Two upright posts guide the elevator of a tape robot. This part ties their tops together and holds the lift motor. One per library, 3,000 a year.

Datum: the picker's turning axis; z from the library's underside.
- Post tops: z 165 at (±68, 76), 8 in diameter, M3 threads.
- The elevator's ball bushes, 15 in diameter, stop against this part at z 165.
- Lift motor: body 12 x 10, 26 long, standing on its face, axis (44.4, 76). M1.6 screws 4.5 either side along x, 4 mm collar. Its lead screw runs down.
- Below the motor the nut's screw heads rise to z 144.65; above, the cover's inside lies at z 174.
- The turning motor, which swings the picker, rides on the elevator: body 12 x 10, axis (-44.4, 76). At the top of the lift it stands up past this part to z 172.6.
- For transport a steel strip, 1 x 10, comes down through the cover at (0, 85), its width along y, and must hold the robot.
- Load: 12 N hanging on the lead screw.

The motor decides the shape. It is 26 mm long and cannot stand on the post tops: 166.5 + 26 would pass the cover at 174. So its seat drops to z 146.3. The motor then ends at 172.3, and the seat's underside, at 144.8, just clears the nut's screws.

One piece of 1.5 mm galvanised steel does this, cut by laser and folded on the brake. A flat bridge 152 mm long lies on the posts and stops the bushes. Its middle narrows to a bar 8 mm wide, 3 mm behind the lift motor and the turning motor. Beside the right post a 12 mm strip folds down and in again as the seat.

The strip is loaded most where it joins the bridge, 15.1 mm from the 12 N: 181 Nmm on a modulus of 12 x 1.5² / 6 = 4.5 mm³, so 40 MPa.

In the middle a tongue carries a slot of 2 x 10.6 mm for the transport strip.

The model, in OpenSCAD:

```openscad
// Yoke.

$fn = 96;
eps = 0.01;

SIDES = [-1, 1];

T15 = 1.5;
KEY_SLOT_Y = 445;
KEY_SLOT = [2, 10.6];
PARK = 360;
MODULE = 1;
PINION = 18;
WHEEL = 158;
CENTRES = MODULE * (PINION + WHEEL) / 2;
TOWER = 76;
POST_X = 68;
POST_TOP = 165;
AXIS_X = sqrt(pow(CENTRES, 2) - pow(TOWER, 2));  // of the lead screw, and on the other side of the turning motor
LIFT_EAR = 146.3;
SMALL_HOLES = [[-4.5, 0], [4.5, 0]];

module rect(x0, x1, y0, y1) {
    translate([x0, y0]) square([x1 - x0, y1 - y0]);
}

module holes(places, d, top) {
    for (p = places)
        translate([p[0], p[1], top - T15 - eps])
            cylinder(d = d, h = T15 + 2 * eps);
}

// Points of an arc about c, from angle a0 to a1
function arc(c, r, a0, a1, n = $fn / 4) = [
    for (i = [0:n])
        let (a = a0 + (a1 - a0) * i / n)
        c + r * [cos(a), sin(a)]
];

// Sheet with its underside on the posts.
module plate() {
    translate([0, 0, POST_TOP])
        linear_extrude(T15)
            difference() {
                union() {
                    difference() {
                        rect(-76, 76, TOWER - 6, TOWER + 16);
                        rect(-59.5, 59.5, TOWER - 6 - eps, TOWER + 8);
                    }
                    // takes the shipping lock
                    translate([0, KEY_SLOT_Y - PARK]) square([10, 14], center = true);
                }
                translate([0, KEY_SLOT_Y - PARK]) square(KEY_SLOT, center = true);
            }
}

// bent sheet down to the lift ear
left = 55.5 - T15 / 2;
right = 55.5 + T15 / 2;
top = POST_TOP + T15;
bottom = LIFT_EAR - T15;
upper_bend = [right + T15, POST_TOP - T15];
lower_bend = [left - T15, LIFT_EAR + T15];

module ear() {
    translate([0, TOWER + 6, 0])
        rotate([90, 0, 0])
            linear_extrude(12)
                polygon(concat(
                    [[64, top]],
                    arc(upper_bend, 2 * T15, 90, 180),
                    arc(lower_bend, T15, 0, -90),
                    [[AXIS_X - 7.5, LIFT_EAR], [AXIS_X - 7.5, bottom]],
                    arc(lower_bend, 2 * T15, -90, 0),
                    arc(upper_bend, T15, 180, 90),
                    [[64, POST_TOP]]
                ));
}

module yoke() {
    difference() {
        union() {
            plate();
            ear();
        }
        holes([for (s = SIDES) [s * POST_X, TOWER]], 3.2, POST_TOP + T15);
        holes([[AXIS_X, TOWER]], 4.4, LIFT_EAR);
        holes([for (p = SMALL_HOLES) [AXIS_X, TOWER] + p], 1.8, LIFT_EAR);
    }
}

yoke();
```
